- Ties both ends of an open toothed belt to the underside of a moving carriage.
- Datum: carriage middle, with z = 0 at the belt's toothed face.
- Belt: HTD 5M, 30 mm wide, 1.7 mm thick above the teeth. Each end may pull outward with 2,200 N.
- Carriage: flat ceiling at z = 9.7, 56 mm wide and 94 mm long. Beyond it the carriage, 230 mm long in all, is open above. M5 screws come down at (±38, ±21), and 5 mm dowels stand out 8 mm at (0, ±21).
- Two clamp plates, 55 mm long and centred at x = ±82.5, press the belt down from above. Each needs M5 threads 18 mm either side of its centre, at y = ±21.
- The belt's return run passes below, with its upper face at z = −30.7.
- Reverses constantly, indoors, with some grease about.
- Quantity: 800 a year.

Friction alone is a poor hold for 2,200 N that reverses, so the belt's own teeth carry it. Ten round grooves at each end take 220 N apiece. They are 3 mm wide and 2.2 mm deep, cut with a ball mill.

The anchor is milled from 6061 flat bar, 220 × 52 mm, with an 8 mm floor. Two ribs in the middle, 109.6 mm long, rise to the carriage ceiling and hold its screws and dowels. The ends stay open above, so the belt can be laid in and seen before clamping.

The weakest section is a groove beside two clamp threads, with at least 42 × 5.8 mm left. Direct pull gives 9 MPa there, and its offset of about 5 mm adds 48 MPa. That is well below the alloy's yield near 275 MPa. The clamp threads run through the full floor.

The model, in CadQuery:

```python
"""Belt anchor."""

import math
import cadquery as cq

AXIS_Z = 60  # axis of the belt's pulleys; this, TUNNEL_Z and BELT_Z are heights above the module's underside, and the part itself has z = 0 at the belt's toothed face
TUNNEL_Z = 85
ANCHOR_L, ANCHOR_W, ANCHOR_FLOOR, ANCHOR_SCREW_X, ANCHOR_ROW = 220, 52, 8, 38, 21
CLAMP_L = 55
CLAMP_PITCH = 36
CLAMP_X, RIB_END = (ANCHOR_L - CLAMP_L) / 2, ANCHOR_L / 2 - CLAMP_L - 0.2  # the clamps stop at the anchor's two ribs
GRIP_TEETH, GRIP_GROOVE, GRIP_DEPTH = 10, 3, 2.2
PULLEY_OD = 30.69  # the belt's pulleys, 100 mm a turn
BELT_PITCH = 5
MAIN_BELT_W = 30
CHANNEL_W = MAIN_BELT_W + 1
BELT_Z = AXIS_Z + PULLEY_OD / 2  # toothed side of the upper run
PITCH = {3: 0.5, 4: 0.7, 5: 0.8, 6: 1, 8: 1.25}
CORE = {3: 2.5, 4: 3.3, 5: 4.2, 6: 5, 8: 6.8}
DRILL_POINT = 118
MOUTH = 0.3
DOWEL_FREE = 5.03
SIDES = (-1, 1)
ON_FLOOR = (True, True, False)


def tapped(size, depth):
    """Threads to depth; a blind one is drilled three pitches deeper."""
    r = size / 2
    return hole_shape([(r, 0), (r, -depth)], CORE[size], depth + 3 * PITCH[size])


def reamed(d, depth):
    """Reamed holes with a lead-in."""
    r = d / 2
    return hole_shape([(r + MOUTH, 0), (r, -MOUTH), (r, -depth)], round(d - 0.2, 1), depth + 1)


def four(a, b):
    return [(i * a, j * b) for i in SIDES for j in SIDES]


def hole_shape(side, pilot, pilot_depth):
    p = pilot / 2
    tip = -pilot_depth - p / math.tan(math.radians(DRILL_POINT / 2))
    return (
        cq.Workplane("XZ")
        .polyline([(0, 0), *side, (p, side[-1][1]), (p, -pilot_depth), (0, tip)])
        .close()
        .revolve(360, (0, 0, 0), (0, 1, 0))
        .val()
    )


ANCHOR_SCREWS = four(ANCHOR_SCREW_X, ANCHOR_ROW)
CLAMP_SCREWS = [(side * CLAMP_X + x, y) for side in SIDES for x, y in four(CLAMP_PITCH / 2, ANCHOR_ROW)]
ANCHOR_T = TUNNEL_Z - BELT_Z
DOWELS = [(0, side * ANCHOR_ROW) for side in SIDES]

GRIP_X = [CLAMP_X + (k - (GRIP_TEETH - 1) / 2) * BELT_PITCH for k in range(GRIP_TEETH)]

groove = (
    cq.Workplane("XY")
    .box(GRIP_GROOVE + 0.002, MAIN_BELT_W + GRIP_GROOVE, 2 * GRIP_DEPTH)
    .edges("|Z or <Z")
    .fillet(GRIP_GROOVE / 2)
    .val()
)
screw = tapped(5, 10)
dowel = reamed(DOWEL_FREE, 10)

anchor = (
    cq.Workplane("XY")
    .rect(ANCHOR_L, ANCHOR_W)
    .extrude(-ANCHOR_FLOOR)
    .union(cq.Workplane("XY").box(2 * RIB_END, ANCHOR_W, ANCHOR_T, centered=ON_FLOOR))
    .cut(cq.Workplane("XY").box(ANCHOR_L, CHANNEL_W, ANCHOR_T, centered=ON_FLOOR))
    .pushPoints([(side * x, 0) for side in SIDES for x in GRIP_X])
    .cutEach(lambda loc: groove.moved(loc), True)
    .pushPoints(CLAMP_SCREWS)
    .hole(5)
    .copyWorkplane(cq.Workplane("XY", origin=(0, 0, ANCHOR_T)))
    .pushPoints(ANCHOR_SCREWS)
    .cutEach(lambda loc: screw.moved(loc), True)
    .pushPoints(DOWELS)
    .cutEach(lambda loc: dowel.moved(loc), True)
)

result = anchor
```
